A pair of side members forms the backbone of an artificial finger's first segment. Design one; both are alike, and we use 900 a year.

Datum: knuckle axis, x toward the tip, y toward the back of the hand, finger straight.

- At (0, 0) a hub with a 5.02 mm square end drives the pair with up to 2.4 Nm.
- At (14, -2.4) a spacer end of 3.22 mm is pressed in.
- At (41, 0) passes the tip joint's 3 mm pin.
- The open finger stops against a flat aluminium ceiling at y = 7, which ends at x = 7.
- A 2 mm pin swings round the tip joint at 5 mm radius, from 42° below forward to 145°.

Each member has 1.15 mm of width. Past x = 10 the finger's hollow runs from y = -5.5 to 5.5. Worst load: 100 N upward at x = 71, on the pair. The straight tip butts against the finger's shell, which hangs on the tip joint's pin and on a 2 mm pin through the spacer.

The worst case is bending: at the spacer's hole the pair carries 100 N x 57 mm = 5.7 Nm, in only 1.15 mm of width each. I use hard-rolled 301 strip, 1 mm thick, which yields near 1100 MPa; the net section sees about 310 MPa. The shell's two pins load the pair with 211 N up at x = 41 and 111 N down at x = 14, so the narrow neck by the tip joint carries only 211 N x 7 mm = 1.5 Nm at x = 34, about 160 MPa.

Everything is flat, so a laser cuts the outline; the round holes are reamed and the square is broached to 5 mm for the press fit. The pin hole at the tip joint is 3.03 mm, so the pin slips through.

I keep the plate nearly 10 mm deep round the spacer, where the bending is worst. A lug from x = 4.4 to 7 rises to y = 7 and meets the stop. Near the tip joint the lower edge is cut away to within about 1 mm of the centre line, and the end is rounded to 3.4 mm; the swinging pin passes both.

The part in CadQuery (millimetres):

```python
"""Cheek."""

import math
import cadquery as cq

JOINT_PIN_D = 3
PLAY = 0.03
HUB_SQUARE = 5
BLOCK_FRONT = 7
BOSS_R = 5.3
SLOT_TOP = 7
STOP_FACE = (4.4, BLOCK_FRONT)  # where the lug of an open digit meets the slot's ceiling
FIRST_L = {"long": 41, "short": 33}
CHEEK_T, CHEEK_END_R, SHELL_PIN = 1, 3.4, (14, -2.4)
SPACER_END_D = 3.2


def outline(*corners):
    """A closed wire through corners (x, y) or (x, y, radius), each corner rounded by its radius."""
    points = [cq.Vector(*c[:2]) for c in corners]
    radii = [c[2] if len(c) > 2 else 0 for c in corners]
    arcs = []
    for k, (here, r) in enumerate(zip(points, radii)):
        back, on = ((points[(k + step) % len(points)] - here).normalized() for step in (-1, 1))
        half, inward = math.acos(back.dot(on)) / 2, (back + on).normalized()
        arcs.append((here + back * (r / math.tan(half)), here + inward * (r / math.sin(half) - r), here + on * (r / math.tan(half)), r))
    last = arcs[-1][2]
    wire = cq.Workplane("XY").moveTo(last.x, last.y)
    for start, middle, end, r in arcs:
        wire = wire.lineTo(start.x, start.y)
        if r:
            wire = wire.threePointArc((middle.x, middle.y), (end.x, end.y))
    return wire.close()


size = "long"

length, (lug_rear, lug_front) = FIRST_L[size], STOP_FACE
# hard-rolled strip: the pair carries a push on the open finger to its stop
cheek = outline((0, BOSS_R), (0, -BOSS_R), (18, -5.1, 8), (length - 11, -3.8, 3), (length - 7, -1.2, 2), (length - 2, -0.6), (length, CHEEK_END_R),
                (length - 10, 4.2, 20), (lug_front + 2, 5, 1), (lug_front, SLOT_TOP), (lug_rear, SLOT_TOP), (lug_rear - 1, BOSS_R, 1)).extrude(CHEEK_T)
cheek = cheek.union(cq.Workplane("XY").circle(BOSS_R).extrude(CHEEK_T))
cheek = cheek.union(cq.Workplane("XY").center(length, 0).circle(CHEEK_END_R).extrude(CHEEK_T))
cheek = cheek.cut(
    cq.Workplane("XY")
    .rect(HUB_SQUARE, HUB_SQUARE)
    .moveTo(length, 0).circle((JOINT_PIN_D + PLAY) / 2)
    .moveTo(*SHELL_PIN).circle(SPACER_END_D / 2)
    .extrude(CHEEK_T)
)

result = cheek
```
